- Upper fixed part of a swivel bench vise: holds the fixed jaw, guides the moving one, and offers a 60 x 70 mm flat for light hammering.
- Datum: bench top under the swivel axis; x rearward, z up.
- Base: top at z 18; bore 117 mm down to z 15.
- Two M10 lock screws at y ±51, heads 14.5 mm across, seated at z 29.
- Slide: 56 wide, 57 high, underside at z 41. Pushes down at the front and up at the rear with 20 kN.
- Jaw plate: 150 x 17 x 8.5, gripping face x -73, top z 160; M5 screws at y ±40.
- Screw nut: 30 wide, entered from the rear, seated at z 29; pushes forward at x -34 with 34 kN; M10 bolt at x 46.
- Grip: 30 kN in the middle, 24.5 kN on work 35 to 55 mm aside.
- 5,000 a year.

Grip, guide and hammer loads all meet here, so one casting carries them: ductile iron, cast on its side with a core for the tunnel. It parts on the middle plane with 1.2 degrees of draft, and has 3 mm of stock on the jaw's top and the anvil.

The tunnel is broached to 56.3 x 57.3 mm, which gives the slide 0.3 mm of play. Its side walls are about 7 mm, with ribs 4 mm proud where the jaw and the anvil's load come down to the foot.

A 40 mm wide groove in the floor takes the nut. It stops at x -34, and the 12 mm sill left there takes the nut's pull directly, so the bolt doesn't have to.

The jaw's wings taper back and stand on large coves, as work gripped aside bends them. The anvil is 84 mm wide and about 15 mm thick over the tunnel. The round foot has a 116.7 mm spigot that centres it in the base.

The part in FreeCAD (millimetres):

```python
"""Body."""

from math import cos, radians, sin, tan

import FreeCAD as App
import Part
from FreeCAD import Vector

DRAFT = 1.2  # of the sand castings, from their parting
STOCK = 3  # on a casting's machined faces, at the parting
PLAY = 0.3  # of the slide in its tunnel and the spigot in the base
JAW_W, PLATE_H, PLATE_T, JAW_TOP = 150, 17, 8.5, 160
PLATE_Z = JAW_TOP - PLATE_H / 2
PLATE_HOLES = (-40, 40)
PLATE_SCREW_D = 5
PLATE_TAP_L, PLATE_DRILL_D, PLATE_DRILL_L = 10.2, 4.2, 11.8
HEAD_TOP, HEAD_UNDER, LEDGE, CROWN_FROM, HEAD_BACK = 158, 136, 3.5, 15.5, 18.5
WING_STEP, WING_Y, WING_TIP_Z = 22, 66, 137
BODY_WING = (70, 119, 25)
BASE_H = 18
LIP_R = 58.5
FIXED_FACE = -73
FOOT_R, FOOT_TOP, FOOT_ROUND, FOOT_FLARE, TOE_R, TOE_L = 65.5, 32, 3, 38, 6, 80
SPIGOT_R, SPIGOT_Z = LIP_R - PLAY / 2, 15
PANEL_Y, RIB_Y, RIB_RAMP, RIB_SWEEP = 35.5, 39.5, 45, 18
ANVIL_X, ANVIL_L, ANVIL_W, ANVIL_TOP, ANVIL_UNDER, ANVIL_ROUND = -1.5, 78, 84, 113, 101.5, 2
BODY_FRONT = [(-67, 24), (-67, 41), (-50, 116)]
BODY_THROAT = [(-51, 128), (-60, HEAD_UNDER)]
BODY_CROWN = [(-28.5, 137.5), (-8, 112)]
BODY_VALLEY = [(-4, 109.5), (0.5, 112.5)]
BODY_REAR = [(70, 109.5), (70, 104), (62.5, 99.5), (34.5, 45), (34.5, 24)]
FRONT_RIB_ROOT = [(-69, 20), (-69, 41), (-52.5, 112.5), (-28.5, 112.5), (-46, 35.5), (-10, 29.5), (-10, 20)]
FRONT_RIB_FACE = [(-64, 20), (-64, 41), (-49.5, 105), (-35, 105), (-51.5, 32), (-14, 26), (-14, 20)]
REAR_RIB = [(20, 20), (20, 48), (50, 100), (0, 100), (0, 109), (75, 109), (40, 45), (40, 20)]
SILL_X, SEAT_Z, GROOVE_W, GROOVE_R = -34, 29, 40, 10  # groove for the main nut
SLIDE_Z = 41
SLIDE_H = 57
SLIDE_W = 56
SLIDE_TOP = SLIDE_Z + SLIDE_H
BOLT_X = 46
BOLT_D = 10
LOCK_Y = 51
LOCK_SEAT_D = 15.5
LOCK_HOLE = 11
LOCKS = [(0, -LOCK_Y), (0, LOCK_Y)]
FAR = 400  # beyond any piece
POINT = 1 / tan(radians(118 / 2))  # length of a drill's point over its radius


def span(x0, x1, y0, y1, z0, z1):
    return Part.makeBox(x1 - x0, y1 - y0, z1 - z0, Vector(x0, y0, z0))


def xz(points, y=0):
    return [Vector(x, y, z) for x, z in points]


def yz(points, x=0):
    return [Vector(x, y, z) for y, z in points]


def polygon(points):
    return Part.makePolygon([*points, points[0]])


def both_sides(half):
    """A shape together with its mirror image across the middle plane."""
    return half.fuse(half.mirror(Vector(0, 0, 0), Vector(0, 1, 0)))


def tapered(outline, depth, angle):
    """An outline parallel to XZ, drawn out toward -y with sharp corners."""
    end = outline.makeOffset2D(-depth * tan(radians(angle)), join=2).Wires[0]
    return Part.makeLoft([outline, end.translated(Vector(0, -depth, 0))], True, False)


def drafted(x0, x1, z0, z1, half_width):
    """A block of a casting that is parted on the middle plane."""
    outline = polygon(xz([(x0, z0), (x1, z0), (x1, z1), (x0, z1)]))
    return both_sides(tapered(outline, half_width, DRAFT))


def rounded(points, corners, radius):
    """A polygon with some corners rounded, which are given by their indices."""
    stops = []
    for i, point in enumerate(points):
        if i not in corners:
            stops.append([point])
            continue
        back = (points[i - 1] - point).normalize()
        ahead = (points[(i + 1) % len(points)] - point).normalize()
        half_angle = back.getAngle(ahead) / 2
        inward = (back + ahead).normalize()
        length = radius / tan(half_angle)
        middle = point + inward * (radius / sin(half_angle) - radius)
        stops.append([point + back * length, middle, point + ahead * length])
    edges = []
    for i, stop in enumerate(stops):
        edges.append(Part.LineSegment(stops[i - 1][-1], stop[0]).toShape())
        if len(stop) == 3:
            edges.append(Part.Arc(*stop).toShape())
    return Part.Wire(edges)


def jaw_blank(neck_y, wing_end, root_z, cove_r):
    """A jaw from the front and from above: a neck with two coved wings, which taper back from x = 0."""
    half = [(neck_y, 0), (neck_y, root_z), (JAW_W / 2, WING_TIP_Z), (JAW_W / 2, FAR)]
    front = rounded(yz([*half, *[(-y, z) for y, z in half[::-1]]], -FAR), (1, 6), cove_r)
    taper = [(HEAD_BACK, JAW_W / 2), (WING_STEP, WING_Y), (wing_end, neck_y), (FAR, neck_y), (FAR, JAW_W / 2)]
    beside = Part.Face(polygon([Vector(x, y, 0) for x, y in taper])).extrude(Vector(0, 0, FAR))
    blank = Part.Face(front).extrude(Vector(2 * FAR, 0, 0))
    return blank.cut(beside).cut(beside.mirror(Vector(0, 0, 0), Vector(0, 1, 0)))


def plate_seat():
    """What is cut from a jaw's head: its top, the step for the plate and two tapped holes."""
    ledge = JAW_TOP - PLATE_H
    step = [(0, ledge), (PLATE_T, ledge), (PLATE_T, HEAD_TOP), (WING_STEP, HEAD_TOP), (WING_STEP, FAR), (0, FAR)]
    seat = Part.Face(polygon(xz(step, -JAW_W))).extrude(Vector(0, 2 * JAW_W, 0))
    tap_r, drill_r = PLATE_SCREW_D / 2, PLATE_DRILL_D / 2
    along = Vector(1, 0, 0)
    for y in PLATE_HOLES:
        start = Vector(PLATE_T, y, PLATE_Z)
        tap = Part.makeCylinder(tap_r, PLATE_TAP_L, start, along)
        drill = Part.makeCylinder(drill_r, PLATE_DRILL_L, start, along)
        point = Part.makeCone(drill_r, 0, drill_r * POINT, start + along * PLATE_DRILL_L, along)
        seat = seat.fuse([tap, drill, point])
    return seat


def body_casting():
    root = rounded(xz(FRONT_RIB_ROOT, -PANEL_Y), (4,), RIB_SWEEP)
    face = rounded(xz(FRONT_RIB_FACE, -RIB_Y), (4,), RIB_SWEEP)
    front_rib = Part.makeLoft([root, face], True, True)
    rear_rib = tapered(polygon(xz(REAR_RIB, -PANEL_Y)), RIB_Y - PANEL_Y, RIB_RAMP)
    toe_outline = [(0, SEAT_Z), (0, SLIDE_Z), (-PANEL_Y, SLIDE_Z), (-PANEL_Y, FOOT_TOP - 1), (-LOCK_Y, SEAT_Z)]
    toe = Part.Face(rounded(yz(toe_outline, -TOE_L / 2), (3,), TOE_R)).extrude(Vector(TOE_L, 0, 0))
    ribs = both_sides(front_rib.fuse([rear_rib, toe]))

    anvil = drafted(ANVIL_X, ANVIL_X + ANVIL_L, ANVIL_UNDER, ANVIL_TOP + STOCK, ANVIL_W / 2)
    end_edges = [
        e for e in anvil.Edges
        if abs(e.CenterOfMass.y) > ANVIL_W / 2 - 1 and e.CenterOfMass.z < ANVIL_TOP
    ]
    anvil = anvil.makeFillet(ANVIL_ROUND, end_edges)

    foot = Part.makeCylinder(FOOT_R, FOOT_TOP + 0.2)
    foot = foot.makeFillet(FOOT_ROUND, [e for e in foot.Edges if e.BoundBox.ZMin > FOOT_TOP])
    foot = foot.common(drafted(-FAR, FAR, SPIGOT_Z - STOCK, FOOT_TOP, JAW_W / 2))

    ledge, top = FIXED_FACE + LEDGE, HEAD_TOP + STOCK
    crown_start = (FIXED_FACE + CROWN_FROM, top)
    outline = Part.Wire([
        Part.Arc(*xz([BODY_CROWN[-1], *BODY_VALLEY])).toShape(),
        *Part.makePolygon(xz([BODY_VALLEY[-1], *BODY_REAR, *BODY_FRONT])).Edges,
        Part.Arc(*xz([BODY_FRONT[-1], *BODY_THROAT])).toShape(),
        *Part.makePolygon(xz([BODY_THROAT[-1], (ledge, HEAD_UNDER), (ledge, top), crown_start])).Edges,
        Part.Arc(*xz([crown_start, *BODY_CROWN])).toShape(),
    ])
    # the front corners run out into the round foot
    flare = Part.makeCylinder(FOOT_R, FOOT_TOP).fuse(
        Part.makeCone(
            FOOT_R,
            FOOT_R + FAR * tan(radians(FOOT_FLARE)),
            FAR - FOOT_TOP,
            Vector(0, 0, FOOT_TOP),
        )
    )
    blank = jaw_blank(PANEL_Y, *BODY_WING).translated(Vector(FIXED_FACE, 0, 0))
    return (
        both_sides(tapered(outline, JAW_W / 2, DRAFT))
        .common(blank.fuse(ribs).removeSplitter())
        .common(flare)
        .fuse(foot)
        .fuse(anvil)
    )


base = Part.makeCylinder(FAR, BASE_H).cut(Part.makeCylinder(SPIGOT_R, BASE_H, Vector(0, 0, SPIGOT_Z)))
tunnel = span(-FAR, FAR, -(SLIDE_W + PLAY) / 2, (SLIDE_W + PLAY) / 2, SLIDE_Z, SLIDE_TOP + PLAY)
groove = span(SILL_X, SILL_X + FAR, -GROOVE_W / 2, GROOVE_W / 2, SEAT_Z, SEAT_Z + SLIDE_H)
groove = groove.makeFillet(GROOVE_R, [e for e in groove.Edges if e.BoundBox.XLength > 1])

body = (
    body_casting()
    .cut(base)
    .cut(span(ANVIL_X - 1, FAR, -FAR, FAR, ANVIL_TOP, FAR))
    .cut(plate_seat().translated(Vector(FIXED_FACE, 0, 0)))
    .cut(tunnel)
    .cut(groove)
)
for x, y in LOCKS:
    body = body.cut(Part.makeCylinder(LOCK_SEAT_D / 2, SLIDE_Z - SEAT_Z, Vector(x, y, SEAT_Z)))
    body = body.cut(Part.makeCylinder(LOCK_HOLE / 2, SLIDE_Z, Vector(x, y, 0)))
body = body.cut(Part.makeCylinder(BOLT_D / 2, SEAT_Z, Vector(BOLT_X, 0, 0)))

result = body.removeSplitter()
Part.show(result)
```
